A walker on a balance treadmill needs a hold at his left, about 1 m above the floor and some 0.4 m behind the front of the machine's curved leg. It is gripped with sweaty hands and wiped with disinfectant all day.

It is carried by the leg's flat outer face. Datum: the floor under the leg's front edge; x to the rear, z up. The two fixing points are at x = 61, z = 632 and x = 220, z = 1,328. At each, an M10 screw from inside the leg pulls your end square against the face, by a tapped plug 25 long that will be made to suit.

A hand must pass between rail and leg. Allow for 700 N in any direction where he grips. Nothing else limits the room on the outside up to 150 from the leg. One for each machine; 60 a year.

Gripping, wiping and two fixed ends all suit one bent tube without joints. I take stainless 304, 40 x 2, bent on a mandrel and polished, so there is no coating to wear off.

From each fixing point the tube leaves the leg squarely, and its centre runs 90 out. That leaves 70 for the hand. Two straight runs then meet in a knee of radius 100, whose corner point is at x = 460, z = 1,010.

The end bends have a radius of 60, one and a half diameters. They leave 30 straight at each end, enough for the 25 plug.

A sideways pull at the knee acts about 270 from the line through both ends: 700 N x 0.27 m = 190 N m. The upper run is the shorter and stiffer, so its end takes more than half. Even if it took all, with a section modulus of 2,160 mm³, that is 88 MPa, and 304 yields at about 200.

The model, in CadQuery:

```python
"""Left handrail."""

import math

import cadquery as cq

Y = cq.Vector(0, 1, 0)
LEFT = -1
LEG = (80, 40, 6, 8)
ARC_R = 3200
ARC_Z = 270
ARC_X = ARC_R + LEG[0] / 2
HANDRAIL_D, HANDRAIL_WALL, HANDRAIL_OUT, HANDRAIL_ANGLES, HANDRAIL_KNEE, HANDRAIL_R = 40, 2, 90, (6.5, 19.3), (460, 1010), (60, 100, 60)


def on_leg(angle):
    """A point on the legs' arc."""
    a = math.radians(angle)
    return cq.Vector(ARC_X - ARC_R * math.cos(a), 0, ARC_Z + ARC_R * math.sin(a))


def handrail_path(side):
    """From the leg's outer face out, round the knee and back."""
    low, high = (on_leg(a) for a in HANDRAIL_ANGLES)
    out = Y * (side * HANDRAIL_OUT)
    return [low, low + out, cq.Vector(HANDRAIL_KNEE[0], 0, HANDRAIL_KNEE[1]) + out, high + out, high]


def rounded_wire(points, radii):
    """A polyline through the points, its inner corners rounded."""
    edges = []
    start = points[0]
    for before, corner, after, r in zip(points, points[1:], points[2:], radii):
        u = (before - corner).normalized()
        v = (after - corner).normalized()
        half = u.getAngle(v) / 2
        reach = r / math.tan(half)
        arc_start, arc_end = corner + u * reach, corner + v * reach
        arc_mid = corner + (u + v).normalized() * (r / math.sin(half) - r)
        edges.append(cq.Edge.makeLine(start, arc_start))
        edges.append(cq.Edge.makeThreePointArc(arc_start, arc_mid, arc_end))
        start = arc_end
    edges.append(cq.Edge.makeLine(start, points[-1]))
    return cq.Wire.assembleEdges(edges)


def make_left_handrail():
    path = handrail_path(LEFT)
    return (
        cq.Workplane("XZ", origin=path[0].toTuple())
        .circle(HANDRAIL_D / 2)
        .circle(HANDRAIL_D / 2 - HANDRAIL_WALL)
        .sweep(rounded_wire(path, HANDRAIL_R))
    )


result = make_left_handrail()
```
